Operators need a place for gloves and small gear under the cart's tiller: a floor of at least 140 x 280 mm for 5 kg, strapped down. Jolts make that 200 N.

Datum: the middle of a 40 mm wide cross bar's underside, which rises rearwards at 19°; x rearwards, z up, y from the cart's centre line, in mm.

- Cross bar: M8 nuts at y = 90 and 135.
- A hanger's foot rests on the floor's top face at x = -125, z = -251, y = 20. It falls rearwards at 13° and takes an M6 screw.
- A tool tube's outer side lies at y = 165. Its M5 threads are at (x, z) = (-78, -161) and (-102, -106).

Outdoors, 5 a year.

One sheet joins all three neighbours. An upright wall at y = 165 carries the tool tube on its inner side. At its top a 40 mm wide tab folds in under the cross bar, and at its foot the floor folds in below the tiller. Both folds are 90°, with a 5 mm inside radius, so the brake needs one setting.

The floor leaf is 158 x 325 mm and follows the hanger's 13° slope. It has no lips, so gear must indeed be strapped. Beyond the hanger 185 mm of floor hangs free, with about 114 N on it: 114 x 92 / (151 x 4² / 6) = 26 MPa in 4 mm sheet.

The wall's neck, just ahead of the tab, is 31 mm deep, and its inner corner has a 4 mm radius. With all the gear strapped midway between wall and hanger, the hanger takes 105 N. A neck only 12.8 mm deep would then bear 200 x 142 - 105 x 112 = 16 640 Nmm. Over 4 x 12.8² / 6 that is 152 MPa, against a yield of about 160 MPa, so jolts could crack it. The deeper neck's middle lies further back and bears 200 x 150 - 105 x 120 = 17 400 Nmm, but over 4 x 31² / 6 that is only 27 MPa.

The material is 5052-H32, which folds without cracking and needs no paint. The laser cuts the outline, a window in the wall, the fixing holes and two spare 6.6 mm holes.

The model, in CadQuery:

```python
"""Rear tray. Its wall hangs under the cross bar, and is drawn lying flat.

From the brief's datum: x here is x + 1452.7, y here is z + 813.9, and z here runs inward from the wall's outer face at y = 169.
"""

from math import cos, radians, sin, tan
import cadquery as cq

CLEARANCE = {3: 3.4, 4: 4.5, 5: 5.5, 6: 6.6, 8: 9, 10: 11}
GRID = 40
TILLER_ROOT = (860, 631)
TILLER_SLOPE = 19
PUMP_FEET = (55, 620)
TRAY_Y, TRAY_T, TRAY_R, TRAY_W, TRAY_NUTS = 169, 4, 5, 325, (25, 70)
TRAY_START, TRAY_L, TRAY_SLOPE, TRAY_SPARE_HOLES = (1222, 592), 158, -13, [(1416, 644), (1430, 660)]
TRAY_STAY_X = 1358
TRAY_STAY_Y = GRID / 2
TRAY_STAY_HOLE = 24
QUIVER_AT = (1385, 630)
QUIVER_LEAN = 24
QUIVER_SCREWS = (25, 85)


def polar(r, angle, centre=(0, 0)):
    return centre[0] + r * cos(radians(angle)), centre[1] + r * sin(radians(angle))


def outline(points, t):
    """A sheet with corners at (x, y) or (x, y, corner radius)."""
    sheet = cq.Workplane("XY").polyline([p[:2] for p in points]).close().extrude(t)
    for x, y, r in (p for p in points if len(p) == 3):
        sheet = sheet.edges(cq.selectors.NearestToPointSelector((x, y, t / 2))).fillet(r)
    return sheet


def tongue(at, heading, width, length, t, r, holes, d=9, corner=5):
    """A bend up from the wall's edge, and the leaf that runs on from it: the edge's middle, and the way out from it."""
    out = cq.Vector(*polar(1, heading))
    along = cq.Vector(*polar(1, heading - 90))
    edge = cq.Vector(*at)
    outer, s = r + t, sin(radians(45))
    leaf = (
        cq.Workplane(cq.Plane(origin=edge, xDir=out, normal=along))
        .moveTo(0, 0)
        .threePointArc((outer * s, outer - outer * s), (outer, outer))
        .lineTo(outer, outer + length)
        .lineTo(r, outer + length)
        .lineTo(r, outer)
        .threePointArc((r * s, outer - r * s), (0, t))
        .close()
        .extrude(width / 2, both=True)
        .faces(">Z").edges().filter(lambda e: e.Length() < 2 * t)
        .fillet(corner)
    )
    face = cq.Plane(origin=edge + out * outer + cq.Vector(0, 0, outer), xDir=along, normal=out * -1)
    return leaf.cut(cq.Workplane(face).pushPoints(holes).circle(d / 2).extrude(t))


QUIVER_PLACES = [polar(s, 90 + QUIVER_LEAN, QUIVER_AT) for s in QUIVER_SCREWS]
STAY_LOW = (TRAY_STAY_X + TRAY_T - TRAY_START[0] - TRAY_R * sin(radians(TRAY_SLOPE))) / cos(radians(TRAY_SLOPE))
STAY_LOW_SET = (TRAY_R + TRAY_T) * tan(radians(45 - TRAY_SLOPE / 2))
STAY_BOLT = STAY_LOW - STAY_LOW_SET - TRAY_STAY_HOLE

under = -GRID / 2 - TRAY_R - TRAY_T
top = [polar(under, 90 + TILLER_SLOPE, polar(PUMP_FEET[1] + du, TILLER_SLOPE, TILLER_ROOT)) for du in (20, 0, -20)]
floor_mid, floor_end = (polar(s, TRAY_SLOPE, TRAY_START) for s in (TRAY_L / 2, TRAY_L))
# The neck below the tab is 31 deep, and its inner corner is rounded, so that jolts don't crack it
wall = (
    outline([TRAY_START, floor_end, polar(12, 90 + TRAY_SLOPE, floor_end), (1472, 682, 5), (1458, 722, 4), (1424, 680, 4), (1404, 732, 12),
             polar(34, TILLER_SLOPE - 90, top[0]), top[0], top[2], (*polar(10, TILLER_SLOPE - 90, top[2]), 4), (1264, 740, 6), (1264, 648, 5),
             (1232, 652, 5)], TRAY_T)
    .cut(outline([(1297, 730, 5), (1302, 622, 6), (1366, 622, 5), (1320, 738, 4)], TRAY_T))
    .cut(cq.Workplane("XY").pushPoints(QUIVER_PLACES).circle(CLEARANCE[5] / 2).extrude(TRAY_T))
    .cut(cq.Workplane("XY").pushPoints(TRAY_SPARE_HOLES).circle(CLEARANCE[6] / 2).extrude(TRAY_T))
)
tab = tongue(top[1], 90 + TILLER_SLOPE, 40, 88, TRAY_T, TRAY_R, [(0, s) for s in TRAY_NUTS])
floor = tongue(floor_mid, TRAY_SLOPE - 90, TRAY_L, TRAY_W, TRAY_T, TRAY_R,
               [(TRAY_L / 2 - STAY_BOLT, TRAY_Y - TRAY_T - TRAY_R - TRAY_STAY_Y)], CLEARANCE[6])

result = wall.union(tab).union(floor)
```
